The travelling column of a wafer robot's lift hangs on this plate, which is pushed up and down with up to 4,000 N; 200 are needed a year. From the middle of its lower edge, two sliders 16 mm thick meet its back at 150 mm to each side, with M6 threads at heights of 62, 92, 122 and 152 mm, and three cable bundles up to 11 mm thick come through in a recess in the side of one of them, at heights of 20, 31 and 42 mm. On its front stand two posts with outer faces at 220 mm, which carry the next stage's rails and must be parallel, between a floor plate at 0 and a top plate at 539 mm; it also takes two limit sensors, the upper one on a tapped bar, and their lead, and fixed covers lie 7 mm behind its back.

Everything above the first lift stage passes through this plate, so it is one piece of 12 mm 6061-T6, 440 x 539 mm, milled and anodised. Eight M6 screws join it to the sliders, with 4,000 / 8 = 500 N of shear on each. The load hangs in front of the plate, so it also pulls on the upper screws. If all of it acts at the arm's shoulder axis, 178 mm from the plate's back, and the plate tilts about the top of the cable recess, 54 mm up, each of the top two takes 4,000 x 178 x 98 / (2 x (8² + 38² + 68² + 98²)) = 2,200 N. A stainless M6 is tightened to about 6,000 N, so the joint stays shut.

The posts carry rails but are separate parts, so screws alone would let them sit askew. Each is placed by two dowels 300 mm apart, in 6.02 mm holes, and then held by nine M6 screws at 60 mm pitch. Those screws enter from the back with their heads sunk 6.5 mm. Left proud, the 6 mm heads would pass the fixed covers with only 1 mm to spare.

The cables come through a window 32 mm wide, from 12 to 48 mm up. The bundles fill at most 14.5 to 47.5 mm of that height. Its corners have a 6 mm radius.

The top and floor plates are screwed into the edges with M5. Small threads and holes in the face hold both limit sensors and the ties of their lead.

The model, in CadQuery:

```python
"""Moving back plate.

y runs from the middle of the lower edge, to the left as seen from the posts' side, and z runs up from that edge.
x = 0 is the plate's back, which lies on the sliders: the code calls it FRONT, and calls the posts' side BACK.
"""

import cadquery as cq

COLUMN_HALF, COLUMN_H = 220, 539  # height between floor plate and top plate
BACK_T, WEB_T = 12, 14
WEB_MID = COLUMN_HALF - WEB_T / 2
POST_SCREW_Y, EDGE_SCREW_X = 197.5, -6.5
SHEET = 1.5
RAISED = 295  # how far the first stage stands up
BUMPER_H = 10
FIXED_Z = 13
FIXED_FLOOR = 10
FIXED_RAIL = (-10.5, 150)
MOVING_FLOOR = 18
MOVING_TOP = 10
MOVING_Z = FIXED_Z - FIXED_FLOOR + MOVING_FLOOR + RAISED
DOWELS = [(y, z) for y in (-POST_SCREW_Y, POST_SCREW_Y) for z in (124, 424)]
DOWEL_D = 6
DOWEL_GRIP = 0.02
SENSOR_BAR_Y = 161
SENSOR_BAR_T = 6
SENSOR_HOLE = (164, 367)
RAM_HALF = 151
WING_FLANGE = 8
SADDLE_BASE = 3
PLATE_WINDOW = ((134, 166), (12, 48))
SENSOR_BASE = 4
OVERTRAVEL = 10
UPPER_FLAG_Z = 158
METRIC = {3: (0.5, 3.4, 6), 4: (0.7, 4.5, 8), 5: (0.8, 5.5, 10), 6: (1, 6.6, 11)}  # pitch, clearance hole, counterbore
SIDES = (-1, 1)

SLIDER_Z = FIXED_Z + BUMPER_H + RAISED
UPPER_FLAG_Y = RAM_HALF + WING_FLANGE + SHEET / 2

# Faces of the plate, each with its normal pointing out
FRONT = cq.Plane.named("YZ")
BACK = cq.Plane(origin=(-BACK_T, 0, 0), xDir=(0, 0, 1), normal=(-1, 0, 0))  # points are (z, y)
TOP = cq.Plane.named("XY", origin=(0, 0, COLUMN_H))
BOTTOM = cq.Plane(origin=(0, 0, 0), xDir=(1, 0, 0), normal=(0, 0, -1))

MOVING_POST_SCREWS = [(side * POST_SCREW_Y, 514 - 60 * k) for side in SIDES for k in range(9)]
SENSOR_BAR_SCREWS = [(SENSOR_BAR_Y, z) for z in (424, 514)]
COLUMN_SCREWS = [(SLIDER_Z - MOVING_Z + z, side * FIXED_RAIL[1]) for side in SIDES for z in (60, 90, 120, 150)]
BLOCK_SENSOR_SCREWS = [(UPPER_FLAG_Z + OVERTRAVEL + 8, UPPER_FLAG_Y + side * 3.5) for side in SIDES]
MOVING_TOP_SCREWS = [(EDGE_SCREW_X, side * y) for y in (WEB_MID, 161) for side in SIDES]
MOVING_FLOOR_SCREWS = [(EDGE_SCREW_X, side * 80) for side in SIDES]


def on(body, face, points):
    """Points of a face, ready for holes into the body."""
    return body.copyWorkplane(cq.Workplane(face)).pushPoints(points)


def clear(body, face, points, d, sink):
    """Clearance holes with their counterbores."""
    _, clearance, bore = METRIC[d]
    return on(body, face, points).cboreHole(clearance, bore, sink)


def tap(body, face, points, d, reach):
    """Blind tapped holes: the thread past the screw's tip and the core hole past the thread."""
    pitch = METRIC[d][0]
    end = reach + 1.5 * pitch
    body = on(body, face, points).hole(d, end)
    return on(body, face, points).hole(d - pitch, end + 2 * pitch)


plate = cq.Workplane("XY").box(BACK_T, 2 * COLUMN_HALF, COLUMN_H, centered=(False, True, False)).translate((-BACK_T, 0, 0))

(y0, y1), (z0, z1) = PLATE_WINDOW
window = (
    cq.Workplane("YZ")
    .center((y0 + y1) / 2, (z0 + z1) / 2)
    .rect(y1 - y0, z1 - z0)
    .extrude(-BACK_T)
    .edges("|X")
    .fillet(6)
)
plate = plate.cut(window)

plate = clear(plate, FRONT, MOVING_POST_SCREWS, 6, 6.5)
plate = clear(plate, FRONT, SENSOR_BAR_SCREWS, 4, 5)
plate = clear(plate, BACK, COLUMN_SCREWS, 6, 6.5)
plate = on(plate, FRONT, DOWELS).hole(DOWEL_D + DOWEL_GRIP)
plate = tap(plate, BACK, BLOCK_SENSOR_SCREWS, 3, 16 - SENSOR_BASE - SENSOR_BAR_T)
plate = tap(plate, BACK, [(235, SENSOR_HOLE[0])], 3, 8 - SADDLE_BASE)
plate = on(plate, FRONT, [SENSOR_HOLE]).hole(3)
plate = tap(plate, TOP, MOVING_TOP_SCREWS, 5, 12 + 5.5 - MOVING_TOP)
plate = tap(plate, BOTTOM, MOVING_FLOOR_SCREWS, 5, 20 + 7 - MOVING_FLOOR)

result = plate
```
